Behind a robot's cable entry sit three connectors, a battery and a small circuit board. One part must carry them all and come out through the window with the entry plate.

From the window's centre, x and y in the plate:
- Window: 240 x 172 mm, corners 20 mm.
- Plate: four M6 studs, 10 mm long, at (±105, ±50).
- Connectors, 34 mm high, reaching 24 mm to both sides of their mounting face: 97 mm long at (-26, -52), 51 mm at (-49, -8), 71 mm at (39, -8). M4 screws lie 6 mm beyond each end.
- Cable glands end 5 mm inside the plate. Their cables need 55 mm from there to the plugs.
- Air tubes in 14 mm grommets at (48, -52) and (74, -52).
- Battery: M4 at (25, 44) and (71, 44). Board: 4.2 mm press-in standoffs at (-42 ±27, 44 ±17).
- Pull on a plug: 100 N. 400 a year.

Everything mounts on one face at a distance from the plate, so I bend a hat: a web, two legs and two feet.

The web stands 90 mm from the plate. The plugs come 24 mm back toward it, which leaves 90 - 24 - 5 = 61 mm for the cables. Over its feet the hat is 228 mm wide and 150 mm high, so it passes the window with 6 mm to spare at each side and 11 mm above and below.

Galvanised sheet of 2 mm, laser-cut and bent four times, needs no tool of its own at 400 a year. The connector openings are 0.5 mm larger all round than the connectors. Where two of them lie above each other, 150 - 70 = 80 mm of web remains. A 100 N pull there gives 100 × 184 / 4 / (80 × 2² / 6) = 86 MPa. Sheet of 2 mm carries that.

The part in CadQuery (millimetres):

```python
"""Connector bracket. A hat that stands on the inside of the entry plate, toward -Z."""

import cadquery as cq

CLEARANCE = {3: 3.4, 4: 4.5, 5: 5.5, 6: 6.6, 8: 9, 10: 11, 12: 13.5, 20: 22}


def grid(us, vs):
    return [(u, v) for u in us for v in vs]


# length, at; each lies behind the gland of its supply cable
CONNECTORS = [(97, (-26, -52)), (51, (-49, -8)), (71, (39, -8))]
AIR_INLETS = [(48, -52), (74, -52)]
HAT_WIDTH, HAT_DEPTH, HAT_HEIGHT, HAT_FOOT, HAT_T, HAT_R = 184, 90, 150, 22, 2, 2
HAT_STUDS = grid((-105, 105), (-50, 50))
CONNECTOR_WIDTH = 34
CONNECTOR_EAR = 6
AIR_HOLE_D = 14
BOARD_AT = (-42, 44)
BOARD_HOLES = grid((-27, 27), (-17, 17))
STANDOFF = (4.2, 8)
BATTERY_AT = (48, 44)
BATTERY_EARS = [(-23, 0), (23, 0)]


def around(centres, offsets):
    return [(u + du, v + dv) for u, v in centres for du, dv in offsets]


def pairs(centres, pitch):
    return around(centres, [(pitch / 2, 0), (-pitch / 2, 0)])


def pins(d, spots, depth):
    return cq.Workplane("XY").pushPoints(spots).circle(d / 2).extrude(-depth)


WEB_SCREWS = [
    spot for length, at in CONNECTORS for spot in pairs([at], length + 2 * CONNECTOR_EAR)
] + around([BATTERY_AT], BATTERY_EARS)

half = HAT_WIDTH / 2
right = [
    (half, -HAT_DEPTH),
    (half, -HAT_T),
    (half + HAT_FOOT, -HAT_T),
    (half + HAT_FOOT, 0),
    (half - HAT_T, 0),
    (half - HAT_T, HAT_T - HAT_DEPTH),
]
hat = (
    cq.Workplane("XZ")
    .polyline(right + [(-u, v) for u, v in reversed(right)])
    .close()
    .extrude(HAT_HEIGHT / 2, both=True)
)
for (u, v), radius in (
    (right[0], HAT_R + HAT_T),
    (right[1], HAT_R),
    (right[4], HAT_R + HAT_T),
    (right[5], HAT_R),
):
    hat = hat.edges(
        cq.selectors.NearestToPointSelector((u, 0, v))
        + cq.selectors.NearestToPointSelector((-u, 0, v))
    ).fillet(radius)

for length, at in CONNECTORS:
    opening = (
        cq.Workplane("XY")
        .center(*at)
        .rect(length + 2 * 0.5, CONNECTOR_WIDTH + 2 * 0.5)
        .extrude(-HAT_DEPTH)
        .edges("|Z")
        .fillet(3 + 0.5)
    )
    hat = hat.cut(opening)

result = (
    hat.cut(pins(AIR_HOLE_D, AIR_INLETS, HAT_DEPTH))
    .cut(pins(CLEARANCE[4], WEB_SCREWS, HAT_DEPTH))
    .cut(pins(STANDOFF[0], around([BOARD_AT], BOARD_HOLES), HAT_DEPTH))
    .cut(pins(CLEARANCE[6], HAT_STUDS, HAT_T))
)
```
